- One corner of a quadcopter: joins motor, top plate and propeller guard, and is its landing gear.
- Datum: motor axis at ground level, z up.
- Top plate, 3 mm thick, underside at z 33: 6 mm hole on the axis; 2.2 mm blind hole, 1.6 deep, 5.5 inboard.
- Motor hangs below on four M2 × 8 screws from above, on a 12 mm circle, 45 degrees off the outward line. Its foot has four 3.7 mm wide lobes and a 4.4 mm wide lead exit inboard.
- Propeller: 76 mm, blades between z 10 and 16.
- Guard: z 9 to 12. Eyes at 0 and ±70 degrees from outward, 5.3 wide, radii 41.1 to 44.9, funnel above to 40.5 and 45.8; inner rebate at the bottom, 0.8 deep, 0.7 high.
- Guard pushes on from below and comes off by hand.
- 63 N landing on one corner.
- 240 a year.

Three jobs meet here, so I make one piece: a hub clamped between plate and motor, with three arched legs that end as feet.

Printed PA12 bends before it breaks and gives undercut barbs without a mould. The hub's floor is 2 mm, so the screws still reach 3 mm into the motor. A 5.7 mm spigot and an offset peg let it onto the plate one way only; a 1.6 mm deep pocket does the same for the motor.

The legs are 4 mm wide and arch over the blades. They taper from 3.6 mm deep at the hub, where bending is greatest, to about 2.5 mm at the guard. I estimate 34 MPa in the landing against 42 across the layers, to be tested.

Each tongue is 5 mm wide, with a wider shoulder that sits on the guard. Behind it a leaf about 0.8 mm thick rises from the sole and springs 0.75 mm into the rebate. Its free end can be pressed back with a fingernail.

The part in CadQuery (millimetres):

```python
"""Strut set. A hub whose rim takes the motor's foot one way only, and three arched legs that stand out under the ring as feet.

Each sole finds the funnel of its eye, which bends the leg in. The tongue then fills the eye, and the barb, a leaf that rises
from the sole, springs into the rebate, where it is caught both ways however the leg bends. A fingernail on the leaf frees it."""

from math import sqrt
import cadquery as cq

DECK = 36                       # upper face of the top plate
TOP_T = 3
UNDER = DECK - TOP_T
STANDOFF_L = 24
FLOOR = UNDER - STANDOFF_L      # upper face of the bottom plate, underside of the guard
PLAY = 0.3
PEG_D = 2
PEG_H = 1.3
MOTOR_CIRCLE, MOTOR_BORE = 12, 6  # motor face: 4 x M2 on a 12 mm circle
RING_H = 3
RING_TOP = FLOOR + RING_H
LEG_ANGLES = (-70, 0, 70)
EYE_MOUTH = (40.5, 45.8)
EYE_IN, EYE_OUT, EYE_THROAT, REBATE = 41.1, 44.9, 1.3, (0.8, 0.7)  # the tongue fills the throat; the barb stands in the rebate under it
HUB_D, HUB_T = 17.6, 2
HUB_CLEAR = 2.4                 # ISO 273 medium, for the motor's screws in the printed hub
SPIGOT_D, SPIGOT_BORE, HUB_PEG = MOTOR_BORE - PLAY, 4.1, 5.5  # spigot and peg put the hub on its pad one way only
LEG_W, LEG_START, ARCH_R = 4, 11, 37
LEG_ROOT, HOLLOW_R = 3.6, 35.4  # 3.6 deep at the hub and 2.5 at the ring, for a 10 cm drop
TONGUE_W, SOLE_W, SOLE, TOE = 5, 4, (44.6, 45.4), (46.4, 1.6)  # the foot splays to its toe, and is bevelled in to its sole
FOOT_T = 2.5                    # the foot's thickness under the ring
BARB, BARB_T, BARB_ROOT, BARB_PLAY, BARB_GAP = 0.75, 0.9, 1.5, 0.4, 0.5
SHOULDER_W, SHOULDER_H = 7, 4
MOTOR_Z = UNDER - HUB_T
MOTOR_LOBE, LEAD_EXIT = 3.7, (6, 4.4)


def mirrored(points):
    return [(-x, y) for x, y in reversed(points)]


def peg(d=PEG_D, height=PEG_H):
    """A locating peg with its lead-in, standing on z = 0."""
    return cq.Workplane("XY").circle(d / 2).extrude(height).faces(">Z").edges().chamfer(PLAY)


def motor_foot(height, play):
    """A motor's foot, with play all round: four lobes, and the leads' exit toward -x."""
    lobes = cq.Workplane("XY").slot2D(MOTOR_CIRCLE + MOTOR_LOBE + 2 * play, MOTOR_LOBE + 2 * play, 45).extrude(height)
    return (
        cq.Workplane("XY").circle(MOTOR_CIRCLE / 2 - 0.8 + play).extrude(height)
        .union(lobes)
        .union(lobes.rotate((0, 0, 0), (0, 0, 1), -90))
        .union(cq.Workplane("XY").center(-MOTOR_CIRCLE / 2, 0).rect(*LEAD_EXIT).offset2D(play).extrude(height))
    )


inner, outer, mouth_in = EYE_IN + PLAY / 2, EYE_OUT - PLAY / 2, EYE_MOUTH[0] + PLAY / 2
tip = (EYE_IN - BARB, FLOOR + REBATE[1] - BARB_PLAY)
root = SOLE[0] + BARB_T + (tip[0] - SOLE[0]) * BARB_ROOT / tip[1]
neck, arch = tip[1] + BARB_GAP, LEG_START + sqrt(ARCH_R ** 2 - (RING_TOP - UNDER + ARCH_R) ** 2)
side = (
    cq.Workplane("XZ", origin=(LEG_START, 0, UNDER - ARCH_R)).circle(ARCH_R).extrude(SHOULDER_W, both=True)
    .cut(cq.Workplane("XZ", origin=(LEG_START, 0, UNDER - LEG_ROOT - HOLLOW_R))
         .circle(HOLLOW_R).extrude(2 * SHOULDER_W, both=True))
    .intersect(cq.Workplane("XY", origin=(LEG_START, 0, RING_TOP))
               .box(ARCH_R, 4 * SHOULDER_W, ARCH_R, centered=(False, True, False)))
    .union(cq.Workplane("XY", origin=(MOTOR_CIRCLE / 2, 0, UNDER - LEG_ROOT))
           .box(LEG_START - MOTOR_CIRCLE / 2, 2 * SHOULDER_W, LEG_ROOT, centered=(False, True, False)))
    .union(cq.Workplane("XY", origin=(mouth_in, 0, RING_TOP))
           .box(FOOT_T, 2 * SHOULDER_W, FOOT_T, centered=(False, True, False)))
    .union(
        cq.Workplane("XZ")
        .polyline([(mouth_in, RING_TOP), (inner, FLOOR + EYE_THROAT), (inner, neck), (outer - FOOT_T, neck),
                   (root + BARB_GAP, BARB_ROOT), (root, BARB_ROOT), (tip[0] + BARB_T, tip[1]), tip,
                   (SOLE[0], 0), (SOLE[1], 0), TOE, (outer, FLOOR), (outer, FLOOR + EYE_THROAT), (arch, RING_TOP)])
        .close()
        .extrude(SHOULDER_W, both=True)
    )
)
front = [(SOLE_W / 2, 0), (TONGUE_W / 2, FLOOR), (TONGUE_W / 2, RING_TOP), (SHOULDER_W / 2, RING_TOP), (SHOULDER_W / 2, RING_TOP + 1),
         (LEG_W / 2, RING_TOP + SHOULDER_H), (LEG_W / 2, DECK)]
leg = (
    cq.Workplane("YZ").polyline(front + mirrored(front)).close().extrude(LEG_START + ARCH_R)
    .edges("|X and <Z").fillet(1.2)
    .edges("|X").edges(cq.selectors.BoxSelector((0, -LEG_W, RING_TOP + SHOULDER_H - 0.1),
                                                (LEG_START + ARCH_R, LEG_W, RING_TOP + SHOULDER_H + 0.1)))
    .fillet(4)
    .intersect(side)
)

struts = (
    cq.Workplane("XY", origin=(0, 0, UNDER)).circle(HUB_D / 2).extrude(-LEG_ROOT)
    .union(peg(SPIGOT_D).translate((0, 0, UNDER)))
    .union(peg().translate((-HUB_PEG, 0, UNDER)))
)
for angle in LEG_ANGLES:
    struts = struts.union(leg.rotate((0, 0, 0), (0, 0, 1), angle))

holes = (
    cq.Workplane("XY").circle(SPIGOT_BORE / 2)
    .polarArray(MOTOR_CIRCLE / 2, 45, 360, 4).circle(HUB_CLEAR / 2)
    .extrude(DECK)
)
struts = (
    struts
    .cut(motor_foot(LEG_ROOT - HUB_T, PLAY / 2).translate((0, 0, UNDER - LEG_ROOT)))
    .cut(holes)
)

result = struts
```
